- Pressure body of a DN100 wafer butterfly valve. Heights are from the pipe's centre; the stem is vertical.
- **Pipe:** clamped between 220 mm flanges, 52 mm face to face. Of the eight M16 bolts on 180 mm, those 22.5° either side of the stem must locate it.
- **Seat:** a rubber channel, 131 mm across, that grips a rib 38 mm wide with a 116 mm bore.
- **Stem, from above:** two 19.05 mm bushes whose outer ends lie 77.5 mm above and below centre; a 22.2 mm bush from 132.5 mm up; between these an O-ring in a 19.3 mm bore.
- **Gearbox:** stands at 155 mm, on four M8 on 70 mm, with a 54.85 mm spigot 2.5 mm high.
- **Loads:** 24 bar shell test, acting on 131 × 54 mm; 6.3 kN on each bush beside the disc; 127 Nm at the gearbox joint.
- Water at 5 to 90 °C inside, hosed down outside. 3,000 a year.

The body has to hold 24 bar and carry a gearbox clear of the pipe flanges. Ring, lugs, neck and top flange make one sand casting in ductile iron, machined on its fits and painted.

At the shell test each side of the ring pulls with 2.4 × 131 × 54 / 2 = 8.5 kN. About 306 mm² is left beside the stem bore, so the stress is 28 MPa.

The stem bore only steps wider upwards, so it is machined from the top. It ends blind, with 23.5 mm of iron below it and no lower seal to leak.

The neck is 32 mm thick. Around the 22.2 mm bush bore, 127 Nm gives 127,000 / 4,940 mm³ = 26 MPa. The top flange is 13 mm thick at its bolt seats, which leaves 32 mm above the pipe flanges for bolts and spanner.

Four lugs have closed 26 mm slots, through which the nearest flange bolts pass. They only locate the valve, so 8 mm is thick enough.

CAD program (build123d, mm):

```python
"""Valve body."""

from collections import namedtuple
from math import acos, atan2, ceil, cos, hypot, pi, radians, sin, tan
from build123d import *

UP = (0, 0, 1)
DOWN = (0, 0, -1)
FRONT = (0, -1, 0)
BACK = (0, 1, 0)
SIDES = (-1, 1)
CORNERS = [(a, b) for a in SIDES for b in SIDES]
FOOT = (Align.CENTER, Align.CENTER, Align.MIN)
CUT, KEEP = Mode.SUBTRACT, Mode.INTERSECT
Holes = namedtuple("Holes", "kind d depth way places")  # kind: drill, flat, ream, bore, tap, port (tapped, with a flat floor), or lead (the cone that leads a seal into a bore)
G18, G14, GLAND = 9.73, 13.16, 20
PITCH = {3: 0.5, 4: 0.7, 5: 0.8, 6: 1, 8: 1.25, G18: 0.907, G14: 1.337, GLAND: 1.5}
DRAFT = 1.5
LEAD_IN, LEAD_SLOPE = 0.9, tan(radians(30))
F07 = [(35 * a * cos(pi / 4), 35 * b * cos(pi / 4)) for a, b in CORNERS]  # ISO 5211 F07: four M8 on 70
SPIGOT_D = 55
RECESS_H = 3
FACE_TO_FACE = 52
RING_D, SIDE_PAD_D, SIDE_PAD_H = 142, 145, 56
NECK_D, NECK_TOP, FLANGE_D, FLANGE_T, NECK_PAD_TOP = 32, 155, 90, 13, 110
BOSS_D, BOSS_END = 35, 101
LUG_R, LUG_ANGLE, LUG_W, LUG_SLOT, LUG_T = 92, 24, 40, 26, 8  # the slots pass M16 bolts on a 180 circle
SEAT_D = 131
RIB_D = 116
RIB_W = 38
BUSH_D = 3 / 4 * IN
NECK_BUSH_D = 7 / 8 * IN
BUSH_END = 77.5
NECK_BUSH_Z = 132.5
STEM_BORE = Holes("flat", BUSH_D, NECK_TOP + 3 + BUSH_END, DOWN, [(0, 0, NECK_TOP + 3)])
BODY_HOLES = [Holes("drill", 9, FLANGE_T + 2, DOWN, [(x, y, NECK_TOP) for x, y in F07]), Holes("bore", NECK_BUSH_D, NECK_TOP - NECK_BUSH_Z, DOWN, [(0, 0, NECK_TOP)]),
              *[Holes(kind, BUSH_D + 0.25, depth, DOWN, [(0, 0, NECK_BUSH_Z)]) for kind, depth in (("bore", NECK_BUSH_Z - BUSH_END), ("lead", LEAD_IN))]]
BOLT_SEAT_D = 50


def rod(d, length, places=((0, 0, 0),), way=UP, mode=Mode.ADD, draft=0):
    with Locations(*[Plane(p, z_dir=way) for p in places]):
        if draft:
            Cone(d / 2, d / 2 - length * tan(radians(draft)), length, align=FOOT, mode=mode)
        else:
            Cylinder(d / 2, length, align=FOOT, mode=mode)


def pilot(h):
    """Diameter and depth of the drill that makes or prepares a hole."""
    if h.kind in ("tap", "port"):
        return round(h.d - PITCH[h.d] + 0.01, 1), h.depth + 1.6 * PITCH[h.d]
    return {"ream": (ceil(2 * h.d - 1) / 2 if h.d > 13 else round(h.d - 0.2, 1), h.depth + 0.6), "bore": (ceil(2 * h.d - 1) / 2, h.depth)}.get(h.kind, (h.d, h.depth))


def drill(table):
    for h in table:
        d, depth = pilot(h)
        point = d / 2 / tan(radians(59)) if h.kind in ("drill", "ream", "tap") else 0
        side = [(d / 2 + depth * LEAD_SLOPE, 0)] if h.kind == "lead" else [(h.d / 2, 0), (h.d / 2, h.depth), (d / 2, h.depth)]
        tool = spun(dict.fromkeys([(0, 0), *side, (d / 2, depth), (0, depth + point)]))
        with Locations(*[Plane(p, z_dir=h.way) for p in h.places]):
            add(tool, mode=CUT)


def rounded(points):
    """A polygon; a third number rounds that corner."""
    with BuildSketch() as sketch:
        with BuildLine():
            Polyline([p[:2] for p in points], close=True)
        make_face()
        for p in points:
            if p[2:]:
                fillet(sketch.vertices().sort_by_distance((*p[:2], 0))[0], p[2])
    return sketch.sketch


def spun(points):
    with BuildPart() as part:
        with BuildSketch(Plane.XZ):
            add(rounded(points))
        revolve()
    return part.part


def ring(bore, outside, height, z=0):
    return spun([(bore / 2, z), (outside / 2, z), (outside / 2, z + height), (bore / 2, z + height)])


def polar(r, angle):
    return Vector(r * cos(angle), r * sin(angle))


def pear(big, small, tip):
    """A circle at the origin and a smaller one at tip, with their tangents."""
    way, spread = atan2(tip[1], tip[0]), acos((big - small) / hypot(*tip))
    with BuildSketch() as sketch:
        with BuildLine():
            back = ThreePointArc(*[polar(big, way + a) for a in (spread, pi, -spread)])
            nose = ThreePointArc(*[Vector(tip) + polar(small, way + a) for a in (-spread, 0, spread)])
            Line(back @ 1, nose @ 0)
            Line(nose @ 1, back @ 0)
        make_face()
    return sketch.sketch


def lug_plate():
    ways = [radians(90 * a + LUG_ANGLE * b) for a, b in CORNERS]
    with BuildPart() as part:
        with BuildSketch(Plane.XZ) as lugs:
            for a in ways:
                with Locations(polar(LUG_R, a)):
                    add(pear(LUG_W / 2, 13, tuple(polar(-35, a))))
            Rectangle(LUG_W + 10, 2 * LUG_R)
            Circle(RING_D / 2 - 3)
            fillet([v for v in lugs.vertices() if abs(hypot(v.X, v.Y) - RING_D / 2 + 3) < 0.01 and abs(v.Y) > 1], 14)
            fillet([v for v in lugs.vertices() if abs(abs(v.Y) - LUG_R) < 0.01], 3)
            for a in ways:
                with Locations(polar(LUG_R, a)):
                    add(pear(LUG_SLOT / 2, 10, tuple(polar(-12, a))), mode=CUT)
        extrude(amount=LUG_T / 2, both=True, taper=4)
        fillet([e for f in part.faces().filter_by(Axis.Y) for e in f.edges()], 2)
    return part.part


def body_casting(stock=2):
    under = NECK_TOP - FLANGE_T - stock - 0.6
    with BuildPart() as part:
        with BuildSketch(Plane.XZ):
            with Locations((0, NECK_PAD_TOP / 2)):
                RectangleRounded(NECK_D + 1, NECK_PAD_TOP, 7)
        extrude(amount=NECK_D / 2 + 0.5, both=True, taper=3)
        fillet([e for f in part.faces().filter_by(Axis.Y) for e in f.edges()], 5)
        add(spun([(0, -BOSS_END), (BOSS_D / 2, 0.5 - BOSS_END, 4), (BOSS_D / 2, -10), (NECK_D / 2, -10), (NECK_D / 2, under - 0.5, 3), (NECK_D / 2 + 7, under + 1), (0, under + 1)]))
        with BuildPart():
            with BuildSketch(Plane.XZ):
                with Locations((0, NECK_TOP - FLANGE_T / 2)):
                    Rectangle(FLANGE_D + 4, 2 * (NECK_TOP - under) - FLANGE_T)
            extrude(amount=FLANGE_D / 2 + 1, both=True, taper=1.1)
            rod(FLANGE_D, NECK_TOP + 5, mode=KEEP)
        with BuildSketch(Plane.XZ):
            Circle(RING_D / 2)
        extrude(amount=FACE_TO_FACE / 2 + stock, both=True, taper=DRAFT)
        with BuildSketch(Plane.XZ):
            Circle(SIDE_PAD_D / 2)
            Rectangle(SIDE_PAD_D + 2, SIDE_PAD_H, mode=KEEP)
        extrude(amount=FACE_TO_FACE / 2 - 2, both=True, taper=DRAFT)
        add(lug_plate())
        for way in (FRONT, BACK):
            rod(RIB_D - 2 * stock - 1, FACE_TO_FACE, way=way, mode=CUT, draft=-2)
    return part.part


with BuildPart() as part:
    add(body_casting())
    for s in SIDES:
        rod(SIDE_PAD_D, 5, [(0, s * FACE_TO_FACE / 2, 0)], (0, s, 0), CUT)
        rod(SEAT_D, 10, [(0, s * RIB_W / 2, 0)], (0, s, 0), CUT)
    rod(RIB_D, RIB_W, [(0, -RIB_W / 2, 0)], BACK, CUT)
    split(bisect_by=Plane.XY.offset(NECK_TOP), keep=Keep.BOTTOM)
    rod(SPIGOT_D, RECESS_H, [(0, 0, NECK_TOP)], DOWN, CUT)
    add(ring(BOLT_SEAT_D, FLANGE_D + 2, -4, NECK_TOP - FLANGE_T), mode=CUT)
    drill([STEM_BORE, *BODY_HOLES])

result = part.part
```
